A palletizing robot keeps its load level through two links. This part joins them at the elbow and passes the levelling moment from one to the other. 400 a year.

Datum: the elbow axis, with z along it and z = 0 midway between the two links.
- It swings on a sealed double-row taper roller bearing, 35 x 65 x 35 mm, at z = -37 to -2. The shaft, with its locknut, ends at z = +11. A 65 mm cap closes the outer side.
- Rear link: pin at x -259.8, y 150, link centred at z = +49. Front link: pin at x 222.2, y 186.4, link centred at z = -49. Both link eyes are 50 mm wide.
- Each link pin has a 35 mm pilot and an M24 x 1.5 thread.
- The arm's ear ends at z = -54.
- Link force: up to 7 kN in an emergency stop, either way.
- Any flexing tilts the load, so stiffness matters most.
- Dusty hall.

The links pull on opposite sides of the part, so it bends across its own plane as well as in it. Stiffness decides for ductile iron over aluminium, and 400 a year suits sand casting, flat, with a cored hub.

Three bars, 40 mm wide and 28 thick, join the hub and the two pin bosses. The bar between the pins closes the triangle and stops the two levers from flexing apart. Across the plane, 7 kN x 49 mm = 340 N m. If one bar took it all, its rounded section of 4.6 cm³ would see about 75 MPa.

The bosses are 36 mm thick and leave 6 mm to each link eye. Each pin is screwed in from the side of its link. The hub is 120 mm across and reaches back to z = -51, 3 mm short of the ear. Its bearing goes in from the outer side against a lip, and a circlip holds it.

CAD program (build123d, mm):

```python
"""Triangle."""

import math
from collections import namedtuple
from functools import cache
from build123d import *

REAR_LEVER, REAR_LEVER_ANGLE = 300, 150  # short side of the rear levelling parallelogram
FRONT_LEVER, FRONT_LEVER_ANGLE = 290, 40  # and of the front one; the triangle's hub sits on the elbow axis
DRAFT = 1.5
STOCK = 3
LEAD_IN = 0.5
DRILL_POINT = 140
PRESS = 0.04
REAM_STOCK, REAM_SHORT = 0.3, 0.6  # a reamer takes this off the diameter, and stops this short of the drill's cone
PITCH = {4: 0.7, 5: 0.8, 6: 1, 8: 1.25, 10: 1.5, 12: 1.75, 16: 2, 24: 3}
FINE = 1.5  # pitch of the link pin threads
LINK_BEARING = (35, 65, 35)
EYE_LIP_D = 57
CIRCLIP_GROOVE = (68, 2.65)
PIN_PILOT_L = 12
PIN_THREAD = (24, 34)
ELBOW_FACE = 88
TRIANGLE_X, TRIANGLE_FACE, TRIANGLE_BAR, TRIANGLE_BOSS_R, TRIANGLE_HUB = 203, 18, (40, 14), 46, (60, -51, 23)
TRIANGLE_BEARING_Z = 78  # the bearing's inner end, out from ELBOW_FACE; that and TRIANGLE_X (z = 0 here) count from the robot's middle


def polar(radius, angle):
    return radius * math.cos(math.radians(angle)), radius * math.sin(math.radians(angle))


def disc(x, y, radius):
    with BuildSketch() as sketch:
        with Locations((x, y)):
            Circle(radius)
    return sketch.face()


def belt(circles):
    """The outline of a belt laid anticlockwise round (x, y, radius); a negative radius presses it inward."""
    normals = []
    for (x0, y0, r0), (x1, y1, r1) in zip(circles, circles[1:] + circles[:1]):
        normals.append(math.degrees(math.atan2(y1 - y0, x1 - x0) - math.acos((r0 - r1) / math.hypot(x1 - x0, y1 - y0))))
    arcs = []
    for k, (x, y, r) in enumerate(circles):
        sweep_angle = (normals[k] - normals[k - 1]) % 360 - 360 * (r < 0)
        arcs.append([Vector(x, y) + Vector(polar(r, normals[k - 1] + sweep_angle * part)) for part in (0, 0.5, 1)])
    with BuildSketch() as sketch:
        with BuildLine():
            for k, arc in enumerate(arcs):
                Line(arcs[k - 1][2], arc[0])
                ThreePointArc(*arc)
        make_face()
    return sketch.face()


def slab(outline, z0, z1, edge=0, parting=0):
    """A cast prism from z0 to z1, drafted away from the parting, its far edges rounded."""
    widest = min(max(parting, z0), z1)
    with BuildPart() as body:
        for z in (z0, z1):
            if z != widest:
                with BuildPart(mode=Mode.PRIVATE) as half:
                    extrude(outline, abs(z - widest), dir=(0, 0, 1), taper=DRAFT)
                    if edge:
                        fillet(half.faces().sort_by(Axis.Z)[-1].edges(), edge)
                add(Pos(0, 0, widest) * (half.part if z > widest else half.part.mirror(Plane.XY)))
    return body.part


def turned(profile, rounds=()):
    """A body of revolution about Z through (diameter, z), with a fillet at each (diameter, z, radius)."""
    with BuildPart() as body:
        with BuildSketch(Plane.XZ) as section:
            with BuildLine():
                Polyline(*[(d / 2, z) for d, z in profile], close=True)
            make_face()
            for d, z, radius in rounds:
                fillet(section.vertices().sort_by_distance((d / 2, z, 0))[0], radius)
        revolve(axis=Axis.Z)
    return body.part


Cut = namedtuple("Cut", "kind name plane spots d depth cored pitch through", defaults=(0, 0, False))
CENTRE = [(0, 0)]


def faced(name, plane, d, cored=0, spots=CENTRE, stock=STOCK):
    return Cut("face", name, plane, spots, d, stock, cored)


def seat(name, plane, d, depth, cored=0):
    """A fine bore with a lead-in: H7 for a link pin, P7 for the bearing."""
    return Cut("seat", name, plane, CENTRE, d, depth, cored)


def tapped(name, plane, d, depth, spots=CENTRE, pitch=None, through=False, cored=0):
    return Cut("tap", name, plane, spots, d, depth, cored, pitch or PITCH[d], through)


def drill_tip(d):
    return d / 2 / math.tan(math.radians(DRILL_POINT / 2))


def core_drill(cut):
    """Diameter and depth of the hole that is tapped or reamed."""
    if cut.kind == "ream":
        return round(cut.d - REAM_STOCK, 1), cut.depth + REAM_SHORT
    return round(cut.d - cut.pitch + 0.01, 1), cut.depth + (0 if cut.through else 3 * cut.pitch)


def cut_profile(cut):
    d, depth = cut.d, cut.depth
    if cut.kind == "face":
        return [(0, depth + 1), (d, depth + 1), (d, 0), (0, 0)]
    if cut.kind == "journal":
        return [(d, 1), (cut.cored, 1), (cut.cored, -depth), (d, -depth)]
    if cut.kind == "countersink":
        return [(0, 0), (d, 0), (cut.cored, (cut.cored - d) / 2), (cut.cored, -depth), (0, -depth)]
    if cut.kind == "seat":
        return [(0, 0), (d + 2 * LEAD_IN, 0), (d, -LEAD_IN), (d, -depth), (0, -depth)]
    if cut.kind in ("tap", "ream") and not cut.through:
        core, deep = core_drill(cut)
        return [(0, 0), (d, 0), (d, -depth), (core, -depth), (core, -deep), (0, -deep - drill_tip(core))]
    return [(0, 0), (d, 0), (d, -depth), (0, -depth - drill_tip(d) * (cut.kind == "drill"))]


def machine(cuts):
    """Takes the cuts out of the part that is being built."""
    tools = [turned(cut_profile(cut)) for cut in cuts]
    if tools:
        add([cut.plane.location * Pos(spot) * tool for cut, tool in zip(cuts, tools) for spot in cut.spots], mode=Mode.SUBTRACT)


def level(z, x=0, y=0, up=1):
    """A plane square to Z that faces up (1) or down (-1)."""
    return Plane((x, y, z), x_dir=(1, 0, 0), z_dir=(0, 0, up))


REAR_PIN, FRONT_PIN = polar(REAR_LEVER, REAR_LEVER_ANGLE), polar(FRONT_LEVER, FRONT_LEVER_ANGLE)


def link_pin_cuts(plane, thickness):
    """The pilot and thread that take a link pin."""
    return [seat("link pin pilot", plane, LINK_BEARING[0], PIN_PILOT_L + 1),
            tapped("link pin thread", plane.offset(-PIN_PILOT_L - 1), PIN_THREAD[0], thickness - PIN_PILOT_L, pitch=FINE, through=thickness < 40)]


def cored_bore(x, y, d, z0, z1):
    return slab(disc(x, y, d / 2 - 2), z0, z1)


def link_bearing_cuts(mouth, depth):
    """The tight seat of a link bearing, and the groove of the circlip before it."""
    bore = LINK_BEARING[1] - PRESS
    return [seat("bearing seat", mouth, bore, depth, EYE_LIP_D - 2 * STOCK),
            Cut("groove", "circlip groove", mouth.offset(LINK_BEARING[2] + CIRCLIP_GROOVE[1] - depth), CENTRE, *CIRCLIP_GROOVE, bore)]


TRIANGLE_SEAT_DEPTH = TRIANGLE_X + TRIANGLE_HUB[2] - ELBOW_FACE - TRIANGLE_BEARING_Z
TRIANGLE_CUTS = [
    *[faced("pin boss", level(up * TRIANGLE_FACE, *pin, up), 2 * TRIANGLE_BOSS_R + 6) for up in (-1, 1) for pin in (REAR_PIN, FRONT_PIN)],
    *link_pin_cuts(level(-TRIANGLE_FACE, *FRONT_PIN, -1), 2 * TRIANGLE_FACE + STOCK),
    *link_pin_cuts(level(TRIANGLE_FACE, *REAR_PIN), 2 * TRIANGLE_FACE),
    faced("hub", level(TRIANGLE_HUB[2]), 2 * TRIANGLE_HUB[0] + 6, EYE_LIP_D - 6),
    *link_bearing_cuts(level(TRIANGLE_HUB[2]), TRIANGLE_SEAT_DEPTH),
]


@cache
def triangle_skin():
    width, half = TRIANGLE_BAR
    radius, z0, z1 = TRIANGLE_HUB
    corners = [(0, 0), FRONT_PIN, REAR_PIN]
    with BuildPart() as skin:
        add(slab(disc(0, 0, radius), z0, z1 + STOCK, 6))
        for pin in corners[1:]:
            add(slab(disc(*pin, TRIANGLE_BOSS_R), -TRIANGLE_FACE - STOCK, TRIANGLE_FACE + STOCK, 5))
        for a, b in zip(corners, corners[1:] + corners[:1]):
            add(slab(belt([(*a, width / 2), (*b, width / 2)]), -half, half, 8))
    return skin.part


def triangle_room():
    return cored_bore(0, 0, EYE_LIP_D + 5, -80, 55)


skin = triangle_skin()
room = triangle_room()
cuts = TRIANGLE_CUTS

with BuildPart() as piece:
    add(skin)
    add(room, mode=Mode.SUBTRACT)
    machine(cuts)

result = piece.part
```
